- Holds the front glass of a swinging inspection camera against its seal.
- Datum: the camera shell's flat front face, 46.5 mm across, 27.5 mm ahead of the swing axis.
- Glass: 35 mm outside, 3 mm thick, flush with that face. An O-ring of 1.5 mm cord lies under it at a mean radius of 16 mm.
- LEDs shine through the glass at 11.6 mm radius; the lens looks through the middle.
- When the camera swings, everything must stay within 42 mm of the swing axis.
- Inside 0.3 bar of gas, outside 10 m of water, and knocks from pipe walls.
- One per camera, 100 a year.

The ring must press where the O-ring pushes back, and leave the light alone. Its bore is 28 mm, so it overlaps the glass by 3.5 mm and covers the O-ring, which keeps bending out of the glass. After 1 mm the bore opens at 45° to 34 mm, so that it cuts off less of the LEDs' light.

It is turned from 6061, 46 mm across and 4 mm thick. Its front corner then lies √(23² + 31.5²) = 39 mm from the swing axis, 3 mm inside the limit. Four countersunk M2 screws on a 40.6 mm circle fit between cone and rim, with about 1 mm of metal inside their heads. Flush heads leave nothing to catch on a wall.

The model, in CadQuery:

```python
"""Bezel."""

import math
import cadquery as cq


def sin(angle):
    return math.sin(math.radians(angle))


def cos(angle):
    return math.cos(math.radians(angle))


def polar(radius, *angles):
    return [(radius * cos(a), radius * sin(a)) for a in angles]


EDGE = 0.4  # lead-in of shafts, seats and pin holes
CLEARANCE = {2: 2.4, 2.5: 2.9, 3: 3.4, 4: 4.5, 5: 5.5, 6: 6.6, 8: 9}
BEZEL = (46, 4)
BEZEL_SCREWS = polar(20.3, 45, 135, 225, 315)
SCREW = 2

radius, height = BEZEL[0] / 2, BEZEL[1]

BEZEL_RING = [
    (radius - EDGE, 0),
    (radius, EDGE),
    (radius, height - EDGE),
    (radius - EDGE, height),
    (17, height),
    (14, 1),
    (14, 0),
]

bezel = (
    cq.Workplane("XZ")
    .polyline(BEZEL_RING)
    .close()
    .revolve(360, (0, 0), (0, 1))
    .faces(">Z")
    .workplane(origin=(0, 0, height))
    .pushPoints(BEZEL_SCREWS)
    .cskHole(CLEARANCE[SCREW], 2 * 1.12 * SCREW, 90)
)

result = bezel
```
